Under each rear motor of a crop-spraying drone, two half shells carry a spinning-disc atomizer; design the half that takes the screws' heads, 40,000 a year. The shells hang on a fixed 18 mm tube, held between a hand nut on their top face and a steel nut whose upper face lies 21 mm below it. The tube has flats 15.8 mm apart from 17 to 21 mm below the top. The atomizer's motor is 32 mm thick, on a parallel axis 86 mm away; its lower face is 167 mm below the top, and a groove with a 26 mm square core lies 131.5 to 134 mm below. A valve with a 20 mm square neck hangs 62 mm below the top, on the tube's axis. Everything hung weighs about 0.3 kg and gets wet with spray.

Two shells closing on a middle plane can trap tube, valve and motor without a fastener for each, so the shape is a shallow tray, moulded in PA6-GF30 and drawn straight off that plane. It is 20 mm deep with a 2.5 mm wall, which leaves 17.5 mm for the motor's 16 mm radius.

A 4 mm rib fits the tube's flats, so the lance can't turn, and rests on the steel nut. This rib carries the weight, hence the 0.8 mm fillet at its root. A 2.4 mm rib enters the motor's groove and fixes its height and angle. The floor under the valve has a square cut-out for its neck.

Six screws close the shells, placed near the tube, the valve and the motor. Their heads sink into 6.6 mm wells and bear 3 mm from the joint, so short screws will do. Walls lean 2 degrees for the mould.

CAD program (build123d, mm):

```python
"""Lance shell left. The left shell takes the screws' heads, the right one their threads; between them they clamp tube, valve and motor.

Their upper rib lies on a steel nut at the tube's end, and the lance nut holds them down on it.

The z axis is the tube's, pointing up; z = 0 lies 178 mm above the shells' top face. This half lies toward +y."""

import math
from build123d import *

DRAFT = 1.5
LANCE_TUBE_D = 18
LANCE_TUBE_END = -204
LANCE_TOP, LANCE_STEP, LANCE_FOOT, LANCE_HALF = -178, -240, -336, 20
LANCE_SIDE = [(21, LANCE_TOP), (-19, LANCE_TOP), (-34, -192), (-108, -292), (-108, LANCE_FOOT), (-64, LANCE_FOOT), (-60, -308), (-19, LANCE_STEP), (21, LANCE_STEP)]
LANCE_SCREWS = [(15, -187), (15, -213), (-22, -193), (-34.5, -248), (-64.5, -297), (-91.5, -286)]
ATOMIZER_X = -86
ATOMIZER_MOTOR_D = 32
ALONG_Y = Plane((0, 0, 0), (1, 0, 0), (0, -1, 0))  # sketches in x and z; heights run toward -y


def slope(degrees):
    return math.tan(math.radians(degrees))


def rect(w, h, x=0, y=0):
    return [(x - w / 2, y - h / 2), (x + w / 2, y - h / 2), (x + w / 2, y + h / 2), (x - w / 2, y + h / 2)]


def span(x0, x1, y0, y1):
    return [(x0, y0), (x1, y0), (x1, y1), (x0, y1)]


def outline(corners, r=0, inset=0, z=0):
    """A closed sketch through corners (x, y) or (x, y, radius), moved inward by inset."""
    points = [Vector(c[0], c[1], z) for c in corners]
    hand = math.copysign(1, sum(a.cross(b).Z for a, b in zip(points, points[1:] + points[:1])))
    runs = []
    for k, p in enumerate(points):
        a, b = (p - points[k - 1]).normalized(), (points[(k + 1) % len(points)] - p).normalized()
        turn = math.atan2(a.cross(b).Z, a.dot(b))
        p = p + Vector(0, 0, hand).cross(a + b).normalized() * (inset / math.cos(turn / 2))
        radius = corners[k][2] if len(corners[k]) > 2 else r
        if radius:
            radius = max(radius - inset * hand * math.copysign(1, turn), 0.3)
            back = radius * abs(math.tan(turn / 2))
            runs.append((p - a * back, p + (b - a).normalized() * (radius / math.cos(turn / 2) - radius), p + b * back))
        else:
            runs.append((p,))
    edges = []
    for run, after in zip(runs, runs[1:] + runs[:1]):
        edges += [Edge.make_three_point_arc(*run)] if len(run) > 1 else []
        edges.append(Edge.make_line(run[-1], after[0]))
    return Wire(edges)


def prism(corners, z0, z1, draft=0, r=0, inset=0, at=Plane.XY, end_r=0):
    """The sketch extruded from z0 to z1, narrowing by the draft; end_r rounds its edges at z1."""
    first = outline(corners, r, inset, z0)
    if draft:
        solid = Solid.make_loft([first, outline(corners, r, inset + abs(z1 - z0) * slope(draft), z1)], ruled=True)
    else:
        solid = Solid.extrude(Face(first), (0, 0, z1 - z0))
    return at * (solid.fillet(end_r, solid.edges().group_by(Axis.Z)[-(z1 > z0)]) if end_r else solid)


def spun(profile, at=Plane.XY):
    """The profile of (radius, z) or (radius, z, fillet) revolved about z."""
    return at * Solid.revolve(Plane.XZ * Face(outline(profile)), 360, Axis.Z)


def peg(d, z0, z1, draft=0, x=0, y=0, at=Plane.XY):
    return at * (Pos(x, y) * spun([(0, z0), (d / 2, z0), (d / 2 - abs(z1 - z0) * slope(draft), z1), (0, z1)]))


def pad(corners, z0, z1, draft=DRAFT, **more):
    add(prism(corners, z0, z1, draft, **more))


def pocket(corners, z0, z1, draft=DRAFT, **more):
    add(prism(corners, z0, z1, draft, **more), mode=Mode.SUBTRACT)


def bosses(spots, d, z0, z1, draft=DRAFT, at=Plane.XY):
    add([peg(d, z0, z1, draft, x, y, at) for x, y in spots])


def wells(spots, d, z0, z1, draft=0, at=Plane.XY):
    add([peg(d, z0, z1, draft, x, y, at) for x, y in spots], mode=Mode.SUBTRACT)


LANCE_RIB, LANCE_FLATS = (-199, -195), 15.8


def lance_seats(side):
    """For the tube, its flats, the valve's square neck, the motor and its square waist."""
    return [peg(LANCE_TUBE_D, LANCE_TOP + 3, LANCE_TOP - 5), peg(LANCE_TUBE_D, LANCE_TUBE_END, LANCE_TOP - 5) & prism(rect(30, LANCE_FLATS), LANCE_TUBE_END, LANCE_TOP),
            prism(rect(20.4, 10, 0, LANCE_STEP), 0, -side * 10, 1, at=ALONG_Y), peg(ATOMIZER_MOTOR_D, LANCE_FOOT - 3, LANCE_FOOT + 6, x=ATOMIZER_X),
            prism(rect(26.6, 10, ATOMIZER_X, -311), 0, -side * 13, 1, at=ALONG_Y)]


side = 1

out = -side
with BuildPart() as shell:
    pad(LANCE_SIDE, 0, out * LANCE_HALF, 2, r=6, at=ALONG_Y)
    chamfer(shell.faces().sort_by(Axis.Y)[-1 if side > 0 else 0].edges(), 2)
    pocket(LANCE_SIDE, 0, out * (LANCE_HALF - 2.5), 2, r=6, inset=2.5, at=ALONG_Y, end_r=1.5)
    for rib in (span(-106.5, -62.5, -312, -309.6), span(-20, 19.5, *LANCE_RIB)):
        pad(rib, out * (LANCE_HALF - 2), out * 0.2, 1, at=ALONG_Y)
    fillet([edge for edge in shell.edges(Select.NEW) if edge.is_interior and abs(edge.center().Y) > 1], 0.8)  # root of the rib that carries the lance
    bosses(LANCE_SCREWS, 9.6 if side > 0 else 7, out * (LANCE_HALF - 2), 0, 1, ALONG_Y)
    if side > 0:
        wells(LANCE_SCREWS, 6.6, out * LANCE_HALF, out * 3, 1, ALONG_Y)
    else:
        for x, z in LANCE_SCREWS[:2]:
            pad(span(x, 19.5, z - 3, z + 3), out * (LANCE_HALF - 2), out * 0.2, 1, at=ALONG_Y)
    wells(LANCE_SCREWS, 3.3 if side > 0 else 2.4, 0, out * (LANCE_HALF - 2.5), 0.6, ALONG_Y)
    add(lance_seats(side), mode=Mode.SUBTRACT)

result = shell.part
```
